A flat brass rail slides 28 mm under a plate in an instrument's lid and turns the pointer through rack teeth. Two of these pieces carry and steer it, so 400 are made a year.

Heights are measured down from the plate's underside:
- The rail lies from 0.1 to 2.1. It is 12 mm wide, with a 6 mm slot for each guide.
- It must slide freely with grease, and must not drop or tip.
- Each guide is held by an M3 x 8 pan-head screw into a tapped hole in the 3 mm plate. The plate's other face lies on wood, so the screw must not come through.
- The fitter must be able to shift the guide by a tenth or two, to set the mesh of the teeth.
- Apart from the rail, the space below the plate is free to a depth of 7 mm within 7 mm of the screw's axis, and to 16 mm within 4 mm of it.
- The rack's spring pulls with 1 to 2 N.

The load is tiny; smooth running and adjustment are what count. A stepped round bush does it all in one turning: drilled, turned and parted off. Steel against the brass rail is a good greased pair, so I use free-cutting steel, blackened, and tumble off the burrs.

The neck is 5.96 mm in the 6 mm slot. It is 2.2 long, which clamps against the plate and leaves the 2 mm rail 0.2 mm of play in height. An 11 mm flange carries the rail, with 2.5 mm of bearing on either side of the slot.

The flange is 3.5 mm thick for the screw's sake: the whole guide is then 5.7 high, so an 8 mm screw enters the plate by 2.3 and stays inside its 3 mm. The bore is 3.4 mm, which lets the guide move 0.2 mm any way before it is tightened.

The model, in FreeCAD:

```python
"""Rack guide."""

import FreeCAD as App
import Part
from FreeCAD import Vector

CLEAR = {2.5: 2.8, 3: 3.4, 4: 4.5, 5: 5.5, 6: 6.6}  # clearance holes
PLAY = 0.04
DIAL_GEAR_W = 2
DIAL_PLAY = 0.1
BRIDGE_DEEP = DIAL_GEAR_W + 2 * DIAL_PLAY
RAIL_SLOT = 6
RUNNER_FLANGE = 11
RUNNER_T = 3.5

runner = Part.makeCylinder((RAIL_SLOT - PLAY) / 2, BRIDGE_DEEP)
flange = Part.makeCylinder(RUNNER_FLANGE / 2, RUNNER_T, Vector(0, 0, BRIDGE_DEEP))
hole = Part.makeCylinder(CLEAR[3] / 2, BRIDGE_DEEP + RUNNER_T + 2, Vector(0, 0, -1))

result = runner.fuse(flange).cut(hole).removeSplitter()
Part.show(result)
```
